In a toy's battery bay, two identical end contacts connect three AA cells in series to the leads: 200,000 a year. Each slides down into a slot 10.3 mm wide and 0.4 mm thick at the end of the bay and has to stay there without glue. The cell's axis is 7.5 mm above the bay's floor, which is 1.5 mm thick, and the lead is soldered beneath it, through an opening 3.4 mm wide centred 3.3 mm to one side. One contact meets a cell's plus pip between plastic ledges that stand 1.7 mm off the end wall and 6.2 mm apart; a cell put in backwards must not touch it. The other carries a soldered coil spring with a 5 mm bore, pressed with up to 6 N. The current is 0.9 A.

One shape serves both ends, so a single stamping tool makes them all from 0.3 mm steel strip, nickel-plated for solder and clean contact.

An embossed button does two jobs. It rises 0.7 mm, so its top lies 1.0 mm off the end wall and 0.7 mm below the ledges: a pip reaches it, but the flat end of a reversed cell stops on the ledges. On the other contact its 4.8 mm foot centres the spring.

The plate is 10.4 mm wide, 0.1 mm tight in its slot, and two barbs on each edge stand out 0.25 mm and dig into the plastic. Its upper corners are cut off by 1.5 mm. The lower corners enter the slot first. Square, they would stand 0.05 mm too wide on each side and catch on the slot's rim or shave it, so they are cut off by 0.3 mm: the foot is 9.8 mm wide and enters with 0.25 mm to spare on each side. A tab 2.8 mm wide and 5 mm long passes through the floor and leaves 3.5 mm below it, with a 1.5 mm hole to hook the lead in before soldering.

CAD program (FreeCAD, mm):

```python
"""Terminal contact."""

import FreeCAD as App
import Part
from FreeCAD import Vector

LEAD = 0.3  # lead-in of the corners that enter the slot first
CELL_PITCH = 15.2
CELL_Y = 21.5
BAY_Y = 14
CONTACT_T = 0.3
CONTACT_W = 10.4
CONTACT_H = 13
BARB, BARBS = 0.25, (5, 9)  # a contact is tight in its slot, and two barbs on each edge dig in
STRAP_Y = 10  # only for a contact that joins two cells: the height of the notch that straddles the ledge between them
BUTTON_D, BUTTON_H = 3.4, 0.7  # on a contact, for each cell: it meets the pip, or centres a spring
TAB_X, TAB_W, TAB_L, TAB_HOLE = 3.3, 2.8, 5, 1.5


def both(half):
    """A closed outline from its half at x >= 0."""
    return [*half, *((-x, v) for x, v in reversed(half) if x)]


def contact_outline(cells):
    """The flat of a contact for one cell or two: x across, y out of the bay."""
    half = (CONTACT_W + CELL_PITCH * (cells - 1)) / 2
    barbs = [corner for y in BARBS for corner in ((half, y - 2), (half + BARB, y), (half, y + 0.3))]
    middle, width, end = (TAB_X, TAB_W, -TAB_L) if cells == 1 else (0, CELL_PITCH - CONTACT_W, STRAP_Y)  # a solder tab, or a notch
    return [(middle + side * width / 2, y) for side, y in ((-1, 0), (-1, end), (1, end), (1, 0))] + both([(half - LEAD, 0), (half, LEAD), *barbs, (half, CONTACT_H - 1.5), (half - 1.5, CONTACT_H)])


def contact_buttons(cells):
    return [(CELL_PITCH * (k - (cells - 1) / 2), CELL_Y - BAY_Y) for k in range(cells)]


def contact_holes(cells):
    return [(TAB_X, 1.8 - TAB_L)] if cells == 1 else [(CELL_PITCH / 2, 2.4)]


def make_contact(cells):
    """A barbed plate with an embossed button for each cell."""
    foot = BUTTON_D + 2 * BUTTON_H
    points = [Vector(x, y, 0) for x, y in contact_outline(cells)]
    contact = Part.Face(Part.makePolygon(points + points[:1])).extrude(Vector(0, 0, CONTACT_T))
    for x, y in contact_holes(cells):
        contact = contact.cut(Part.makeCylinder(TAB_HOLE / 2, CONTACT_T + 2, Vector(x, y, -1)))
    for x, y in contact_buttons(cells):
        contact = contact.fuse(Part.makeCone(foot / 2, BUTTON_D / 2, BUTTON_H, Vector(x, y, CONTACT_T))).removeSplitter()
        contact = contact.cut(Part.makeCone(foot / 2, BUTTON_D / 2, BUTTON_H, Vector(x, y, 0)))
    return contact.removeSplitter()


result = make_contact(1)
Part.show(result)
```
